Under the lid of a robot joint, something must carry a small encoder board and the grommet that grips the joint's wires. Angles and radii are from the joint's axis.

1. It rests on four hexagon posts, 5.5 mm across flats, at 65 mm radius and 55, 150, 210 and 305°. M3 studs come through from above.
2. The grommet sits on the axis. Its groove suits a 16 mm hole in 1.5 mm sheet.
3. The encoder board hangs underneath on two M2 screws, 19 mm out along the 175° line and 8 mm to either side of it.
4. The board reads a magnetic ring across 0.4 mm, set by picked washers.
5. The wires twist 360° each way and tug at the grommet. This should disturb the board as little as possible.
6. Plugs stand at 64.5 mm radius, at 19, 39, 90, 180, 252, 276 and 333°, and must come out with the part in place.
7. 10,000 are needed a year.

The grommet settles the thickness at 1.5 mm. In 5052-H32 sheet that is light, and at 10,000 a year a compound die cuts the outline, holes and slots in one stroke. Only the two M2 threads follow.

A full disc out to the posts would cover the plugs. The disc therefore stops at 49 mm radius, and four arms 7.8 mm wide run out to the posts, with 3.2 mm holes for the studs. The corners where arms meet disc are rounded to 4 mm.

The wires pull on the same plate that holds the encoder's gap. Two rings of curved slots, 2 mm wide at 12 and 16.5 mm radius, surround the grommet. Each ring has three slots of 90°, staggered by 60°, so the middle can give. The board's screws lie outside the slots, at 20.6 mm radius.

The part in build123d (millimetres):

```python
"""Large top plate. Carries the output encoder's reader and the grommet; the curved slots let the middle give."""

from build123d import *

class Sizes:
    def __init__(self, **sizes):
        vars(self).update(sizes)


HEAVY = Sizes(name="Heavy", bearing="6807", journal=17.5, race=23.5, collar=19, seat=16, bore=11, pilot_bearing="6803", tube=8.5, flat=15.2, groove=15.15, circlip=1.5,
              pilot_race=13, glue=0.025, hub=4.2, key=8, ring=25, retainer=25, star=27, lug=35, catch=33, grommet=8, slots=(12, 16.5))  # groove and circlip: DIN 471
BEARING_WIDTH = 7
BOARD = 1.6
POST = 25
PLATE = 1.5
SOLENOID_AT = -3
SOLENOID_ANGLE = 225
SOCKET_ANGLES = {"J1": -27, "J2": 19, "J3": 39, "J4": -84, "J5": 90, "J6": 252}
READER_SCREWS = ((19, -8), (19, 8))


class Module(Sizes):
    """One size of joint. Its z runs from the output to the lid, x along the branch, from where the two axes cross."""

    def __init__(j, **sizes):
        super().__init__(**sizes)
        j.mid = -j.out - j.band / 2  # middle of the connection at the output
        j.spline_at = -j.out + j.flange
        j.rollers_at = j.spline_at + j.spline_width
        j.cam_at = j.spline_at + 1.5
        j.hub_at = j.cam_at + j.head.hub  # the wave generator's hub is set back behind its circlip
        j.hub_end = j.hub_at + j.spline_width
        j.seal_at = -j.out + j.seal_depth
        j.hat_at = j.rollers_at + j.rollers_width + 0.5
        j.shoulder = j.hat_at + j.hat + j.plate
        j.stack_at = j.shoulder + 1 + j.winding
        j.stack_end = j.stack_at + j.stack
        j.back = j.stack_end + j.winding + 2  # underside of the rear wall
        j.front_bearing_at = j.shoulder - 0.5 - BEARING_WIDTH
        j.plate_at = j.board_at + BOARD + POST
        j.socket_angles = {**SOCKET_ANGLES, "J7": j.reader_angle + 5}
        j.lid_seats = [Rot(0, 0, a) * Pos(j.posts, 0, j.plate_at + PLATE + length) for a, length in zip(j.post_angles, j.lid_posts)]
        j.gear_thread = j.gear_screw[1] - (j.rollers_width + j.hat + j.plate) + 1.5
        j.boss_top = j.shoulder + j.gear_thread + 1.6 * j.gear_screw[0]
        j.sockets = j.posts - 0.5  # circle of the drive board's sockets
        j.board = j.radius - j.wall - 1.5
        j.board_grommet = j.board - 0.75 * j.head.grommet
        j.lead_hole = max(j.head.race + 2.5 + j.lead_way, j.stator - 9)
        j.solenoid_at = j.board_at + SOLENOID_AT
        j.solenoid_hole = j.solenoid_at - j.back + 0.5  # reamed through the rear wall
        j.solenoid = Rot(0, 0, SOLENOID_ANGLE) * Pos(j.head.catch, 0, j.solenoid_at)


LARGE = Module(name="Large", head=HEAVY, radius=75.5, out=81, side=81, band=14, rim=60, slant=18, top=93, top_slant=5, lid_taper=(2.4, 4.5), lid_edge=10,
               wall=4, flange=9, land=64, seal=7, seal_depth=1.5, spline=55, spline_width=14, flex=40.5, rollers=57, rollers_width=19, gear=71, hat=3.5, plate=5,
               gear_circle=66, gear_screw=(5, 35), output_circle=48, output_screw=(5, 30), floor=8, output_screws=16, register=53.5,
               stator=50, gap=30, stack=36, winding=6, board_at=36, brake_strip=0.9, lead_way=7, supply_bore=3.2, arch=16,
               posts=65, post_angles=(55, 150, 210, 305), lid_posts=(18, 10, 10, 18), reader_angle=175,
               bore=53, neck=58, lip=61, teeth=30, clamp=73.5, clamp_screw=66.5,
               gear_size=32, rated=280, peak=330, speed=120, motor=(3.5, 5), amps=14.5)


def drilled(diameter, depth):
    Cylinder(diameter / 2, depth, align=(Align.CENTER, Align.CENTER, Align.MAX), mode=Mode.SUBTRACT)


def post_places(j, radius):
    return [Rot(0, 0, a) * Pos(radius, 0) for a in j.post_angles]


j = LARGE

disc = round(0.75 * j.posts)
with BuildPart() as plate:
    with BuildSketch() as blank:
        Circle(disc)
        with Locations(post_places(j, j.posts / 2)):
            SlotCenterToCenter(j.posts, 7.8)
        fillet([v for v in blank.vertices() if abs(Vector(v).length - disc) < 0.01 and abs(v.Y) > 0.01], 4)
        Circle(j.head.grommet, mode=Mode.SUBTRACT)
        with Locations(post_places(j, j.posts)):
            Circle(1.6, mode=Mode.SUBTRACT)
        for radius, start in zip(j.head.slots, (15, 75)):
            for k in range(3):
                SlotArc(Edge.make_circle(radius, start_angle=start + 120 * k, end_angle=start + 120 * k + 90), 2, mode=Mode.SUBTRACT)
    extrude(amount=PLATE)
    with Locations([Rot(0, 0, j.reader_angle) * Pos(x, y, PLATE) for x, y in READER_SCREWS]):
        drilled(2, PLATE)

result = plate.part
```
